Coils are wound round each straight leg of a taped steel core, directly on two of these. They keep the wire off the steel's edges.

Measured from the leg's axis, the taped core reaches 4.63 mm to each side and 8.7 mm up and down. Its corners are cut off on a slope from (4.63, 7.63) to (2.25, 8.70). The leg is straight for 279.4 mm between its bends. The bends are tight, so nothing long can be threaded past them onto the leg.

The coils are 0.7 mm enamelled wire, wound under tension, and the first layer may start no further than 9.6 mm from the axis. In service the coil can reach about 120 C. The wire must stand 3 kV to the core. Each transformer has four, so order 8,000 a year.

Because nothing long can pass the bends, the former has to come on from the side, so each is half of a round sleeve, split through the leg's axis. The pair makes a 19.1 mm cylinder that the wire can follow without sharp corners.

The inside copies the taped core, sloped corners included. Those slopes keep a wall of 0.56 mm at the thinnest point; at the sides it is 4.9 mm thick, which makes the channel stiff against winding tension.

PBT with 30% glass fibre stays rigid at 120 C and insulates. The section is constant, so a channel profile extruded to order is simply sawn to 278 mm. That leaves 0.7 mm at each end before the core's bends begin.

The part in OpenSCAD (millimetres):

```openscad
// Former. Two of them close round a leg.

$fn = 96;

LEAVES = 24;
LEAF_T = 0.35;
LEAF_PITCH = 0.37;
PACK_W = [15, 17, 17, 15];  // the four packs, from the window outward
STACK = (LEAVES - 1) * LEAF_PITCH + LEAF_T;
TAPE = 0.2;
COIL_R = 9.55;
FORMER_L = 278;
PACKS = [[STACK, PACK_W[0]], [STACK - LEAVES * LEAF_PITCH / 2, PACK_W[1]]];  // the section over all four packs, and over the middle two

// The outline that tape takes round the packs, larger all round by grow.
module core_section(grow) {
    upper = [
        for (side = [1, -1], i = side > 0 ? [0, 1] : [1, 0])
            [side * PACKS[i][0] / 2, PACKS[i][1] / 2]
    ];
    outline = concat(upper, [for (p = upper) -p]);
    offset(delta = grow) polygon(outline);
}

module half_disc(r) {
    intersection() {
        circle(r = r);
        translate([0, -r]) square([r, 2 * r]);
    }
}

rotate([90, 0, 90])
    linear_extrude(height = FORMER_L, center = true)
        difference() {
            half_disc(COIL_R);
            core_section(TAPE);
        }
```
